This cover closes the front of a three-pole 240 V breaker and keeps the arcs' gas in. Take x from the load end, y from the middle, heights from the back.

- Base: rim 166 x 104.8 mm at height 50; poles at y = 0 and ±34.9. Cover screws enter 3 mm holes at x = 11 and 155, No. 10 or M4 mounting screws pass at 21 and 145, all at y = ±17.45.
- Cable screws, 12.7 mm, are reached from the front at x = 14.5 and 151.5.
- Handle: swings 18° each way about x = 88, height 34.5. Shield radius 35.8, grip 13.2 mm wide.
- Two bars lie in open notches at y = ±18.4, which the cover shuts: 10.8 mm at (72, 17.5), 5 mm at (54.5, 35.5).
- Outer contact arms need stops at x = 110 to 116, height 40.7.
- Heaters at 110 °C reach height 62.5.
- The handle's steel yoke, 31.8 mm wide, swings with it at a radius of 31.3.
- In each pole an armature rocks in open notches at (46.6, 35.5) and reaches 24 mm above them; the cover keeps it from climbing out.
- Lugs end inward at x = 23.5 and 142.5, on straps whose tops lie at height 17.5. The cover stops the cables there and keeps the straps down; at the load end a calibrating key must pass at height 23.5.
- Vent baffles, one in each pole at x = 136 to 137.5, need backing against the gas.

50,000 a year; moulds without side cores.

Heaters at 110 °C lie just under this cover and arcs burn behind it. It is therefore compression moulded in BMC, a glass-filled polyester that does not melt. The ceiling at 63.5 mm clears the heaters by 1 mm, and the face at 68 mm makes the wall 4.5 mm thick there.

The handle's shield rises to 34.5 + 35.8 = 70.3 mm, above that face. Two arched rails, which reach a height of 73 mm, cover it and leave a 14 mm slot for the 13.2 mm grip. The slot widens from 28 mm inside to 39 mm outside, because the grip leans.

Everything inside hangs along the mould's pull, with 0.6° of draft, so no side cores are needed: tongues that shut the bars' notches, posts that catch the outer arms, and lips that lap the base's walls by 3 mm to hold the gas back. Holes of 16.3 mm let the cable screws pass, and the cover's own screws seat 4.5 mm below the lower face at its ends, which lies at 66.5 mm.

The model, in build123d:

```python
"""Cover."""

from math import cos, radians, sin
from build123d import *

LENGTH, WIDTH, PITCH = 166, 104.8, 34.9
POLES, WALLS = (-PITCH, 0, PITCH), (-PITCH / 2, PITCH / 2)
SEAM = 50
FACE = 66.5
RAISED = 68
DRAFT = 0.6
END_STEP, END_INSET = 7.8, 1
POCKET_L = 26.5
POCKET_W = 20.2
MOUTH_W = 25.4
BRIDGE = 4
MOUNT_X = 21
MOUNT_D = 5.3
MOUNT_BORE = 9.5
COVER_SCREW_X = 11
COVER_SCREW_SEAT = 62
RAISED_X, LUG_HOLE_D = (29, 122.5), 16.3
FLUTE_Y, FLUTE_PITCH, FLUTE_W, FLUTE_D = 19, 7.4, 6, 1
ESCUTCHEON_L, ESCUTCHEON_W, ESCUTCHEON_H, ARCH_H, SLOT_L, SLOT_W = 58, 26.6, 69.5, 73, 39, 14
PROBE_X, BLIND_X = 132.5, 129.5
SEAL_D = 7.2
CEILING = 63.5
ARM_STOP = 40.7
CELL_X = (29, 115.6)
MIDDLE_W = 33.7
POLE_WALL = 3.1
SIDE_WALL = 3.5
BAY_X = (116.5, 136)
LAP_X, LAP_W, LAP_H, LAP_PROUD = (29, 138.7), 1.9, 3, 0.4
WIRE_STOP_X = (139.9, 142.2)
WIRE_STOP_GAP = 0.35
VENT_END = 158
LUG_X = 14.5
LUG_W = 18.8
LUG_H = 27.5
STRAP_Y, STRAP_T = 14.5, 3
STRAP_TOP = STRAP_Y + STRAP_T
JOURNAL_D = 10.8
PLATE_W = 21
BAFFLE_X = 136
SHEET = 1.5
CROSSBAR = (72, 17.5)
HANDLE_PIVOT = (88, 34.5)
TRIP_PIVOT = (54.5, 35.5)
YOKE_HALF = 14.4
YOKE_TOP = 30
SHIELD_R = 35.8
SHIELD_W = 19
CALIBRATION_Y = 23.5
KEY_HOLE_D = 2.5
KNIFE_EDGE = (46.6, 35.5)
ARMATURE_LEAN = 14
ARMATURE_H = 24
TRIP_JOURNAL_D = 5


def turned(point, angle, origin=(0, 0)):
    """A point of a piece that stands at origin, turned by angle."""
    c, s = cos(radians(angle)), sin(radians(angle))
    return origin[0] + c * point[0] - s * point[1], origin[1] + s * point[0] + c * point[1]


def both_ends(x, ys):
    return [(end, y) for end in (x, LENGTH - x) for y in ys]


LUGS, MOUNTS, COVER_SCREWS = both_ends(LUG_X, POLES), both_ends(MOUNT_X, WALLS), both_ends(COVER_SCREW_X, WALLS)
BEARING_Y = (MIDDLE_W + POLE_WALL) / 2


def drafted(xs, y, width, z0, z1, r=0, mode=Mode.ADD):
    """Extrude a rectangle from height z0 to z1, narrowing by the draft."""
    length = abs(xs[1] - xs[0])
    with BuildSketch(Plane((sum(xs) / 2, y, z0), (1, 0, 0), (0, 0, z1 - z0)), mode=Mode.PRIVATE) as plan:
        RectangleRounded(length, width, r) if r else Rectangle(length, width)
    extrude(plan.sketch, abs(z1 - z0), taper=DRAFT, mode=mode)


def bore(points, d, z0, z1, mode=Mode.SUBTRACT):
    with Locations(*[(x, y, (z0 + z1) / 2) for x, y in points]):
        Cylinder(d / 2, abs(z1 - z0), mode=mode)


def cells():
    """Middle and width of the three pole compartments."""
    outer = (WIDTH - MIDDLE_W) / 2 - POLE_WALL - SIDE_WALL
    return [(0, MIDDLE_W), *[(side * ((WIDTH - outer) / 2 - SIDE_WALL), outer) for side in (-1, 1)]]


NOTCHES = [(CROSSBAR, JOURNAL_D + 0.25), (TRIP_PIVOT, TRIP_JOURNAL_D + 0.2)]
LAPS = [(y + side * ((width + LAP_W) / 2 - LAP_PROUD), side) for y, width in cells()[1:] for side in (-1, 1)]  # the cover laps the four long walls


def notch_top(axis, d):
    return d + 2 * (SEAM - axis[1]) * sin(radians(DRAFT))


def cover_hollow():
    x, h = HANDLE_PIVOT
    with BuildPart() as hollow:
        for r, width in ((SHIELD_R + 0.3, SHIELD_W + 1.2), (YOKE_TOP + 1.6, 2 * (YOKE_HALF + SHEET) + 0.8)):  # tracks of the handle's shield and yoke
            with BuildPart():
                drafted((x - r, x + r), 0, width, SEAM, ARCH_H)
                with Locations((x, 0, h)):
                    Cylinder(r, WIDTH, rotation=(90, 0, 0), mode=Mode.INTERSECT)
        for y, width in cells():
            drafted(CELL_X, y, width - 2 * LAP_PROUD * bool(y), SEAM, CEILING, r=1.5)
        for y in POLES:
            drafted((CELL_X[1] - 3, BAY_X[1] - 0.5), y, PLATE_W - 0.2, SEAM, CEILING - 3, r=1.5)
            for xs in ((BRIDGE, POCKET_L - 0.4), (LENGTH - BRIDGE, WIRE_STOP_X[1])):
                drafted(xs, y, LUG_W + 0.4, SEAM, CEILING)
    return hollow.part


x, h = HANDLE_PIVOT
ends = (x - ESCUTCHEON_L / 2, x + ESCUTCHEON_L / 2)
with BuildPart() as cover:
    drafted(ends, 0, ESCUTCHEON_W, RAISED, ARCH_H + 1)  # escutcheon: two arched rails with flat pads between
    with BuildSketch(Plane.XZ):
        with BuildLine():
            ThreePointArc((ends[0], ESCUTCHEON_H), (x, ARCH_H), (ends[1], ESCUTCHEON_H))
            Polyline((ends[1], ESCUTCHEON_H), (ends[1], RAISED), (ends[0], RAISED), (ends[0], ESCUTCHEON_H))
        make_face()
    extrude(amount=ESCUTCHEON_W, both=True, mode=Mode.INTERSECT)
    drafted((ends[0] - 1, ends[1] + 1), 0, SLOT_W + 0.2, ARCH_H + 1, ESCUTCHEON_H, mode=Mode.SUBTRACT)
    drafted((0, LENGTH), 0, WIDTH - 2 * END_INSET, SEAM, FACE, r=1)
    drafted((END_STEP, LENGTH - END_STEP), 0, WIDTH, SEAM, FACE)
    drafted(RAISED_X, 0, WIDTH, SEAM, RAISED)
    with BuildSketch(Plane.YZ.offset(ends[0])):
        with Locations(*[(side * (FLUTE_Y + i * FLUTE_PITCH), RAISED) for side in (-1, 1) for i in range(5)]):
            Polygon((-FLUTE_W / 2, 0), (0, -FLUTE_D), (FLUTE_W / 2, 0), align=None)
    extrude(amount=ESCUTCHEON_L, mode=Mode.SUBTRACT)
    add(cover_hollow(), mode=Mode.SUBTRACT)
    for z, length, width in ((CEILING, 28, SLOT_W - 0.2), (RAISED, 31.4, SLOT_W - 0.05), (ESCUTCHEON_H, SLOT_L, SLOT_W)):  # handle slot
        with BuildSketch(Plane((x, 0, z))):
            Rectangle(length, width)
    loft(ruled=True, mode=Mode.SUBTRACT)
    for y in POLES:  # a rib that keeps the armature in its notches
        with BuildPart():
            drafted((KNIFE_EDGE[0] - 1, turned((SHEET, ARMATURE_H), -ARMATURE_LEAN, KNIFE_EDGE)[0]), y, 3, CEILING, KNIFE_EDGE[1] + ARMATURE_H - 1)
            with Locations((KNIFE_EDGE[0], y, KNIFE_EDGE[1])):
                Cylinder(ARMATURE_H + 0.6, 4, rotation=(90, 0, 0), mode=Mode.SUBTRACT)
    for y in POLES:  # wire stops that also keep the straps down
        drafted((POCKET_L - 0.3, POCKET_L + 2.3), y, POCKET_W + 0.6, SEAM, STRAP_TOP + WIRE_STOP_GAP)
        drafted((POCKET_L - 1, POCKET_L + 3), y, KEY_HOLE_D, STRAP_TOP, CALIBRATION_Y + KEY_HOLE_D / 2, mode=Mode.SUBTRACT)  # passes the calibrating key
        drafted(WIRE_STOP_X, y, LUG_W, SEAM, STRAP_TOP + WIRE_STOP_GAP)
        drafted((BAFFLE_X + SHEET + 0.1, WIRE_STOP_X[0] + 1), y, 2.5, SEAM, STRAP_TOP + WIRE_STOP_GAP)  # backs the baffle and parts the gas
        for side in (-1, 1):  # roofs of the vent ducts, which shut them off from the hole for the cable screw
            drafted((WIRE_STOP_X[0], VENT_END - 0.3), y + side * (LUG_W + MOUTH_W) / 4, (MOUTH_W - LUG_W) / 2 - 0.4, SEAM, STRAP_TOP + LUG_H - 1)
    for y in (-PITCH, PITCH):  # posts that catch the outer arms
        drafted((CELL_X[1] - 6, CELL_X[1] + 0.5), y, 7, CEILING, ARM_STOP)
    for y, _ in LAPS:  # lips that keep the arcs' gases in and apart
        drafted(LAP_X, y, LAP_W, SEAM, SEAM - LAP_H)
    for (nx, nh), d in NOTCHES:  # tongues that shut the bearings
        half = notch_top((nx, nh), d) / 2 - 0.15
        for y in (-BEARING_Y, BEARING_Y):
            drafted((nx - half, nx + half), y, POLE_WALL, SEAM, nh + d / 2)
    for points, d, depth in ((LUGS, LUG_HOLE_D, FACE - CEILING), ([(BLIND_X, y) for y in WALLS], 5.9, 6),
                             (MOUNTS, MOUNT_BORE, 6), (MOUNTS, MOUNT_D + 0.35, FACE - SEAM),
                             (COVER_SCREWS, SEAL_D, FACE - COVER_SCREW_SEAT), (COVER_SCREWS, 4.1, FACE - SEAM)):
        with BuildSketch(Plane.XY.offset(FACE).reverse()):
            with Locations(*points):
                Circle(d / 2)
        extrude(amount=depth, taper=DRAFT, mode=Mode.SUBTRACT)
    bore([(PROBE_X, y) for y in POLES], 4.6, FACE - 1.5, FACE)
    bore([(PROBE_X, y) for y in POLES], 3, FACE - 4, FACE)

result = cover.part
```
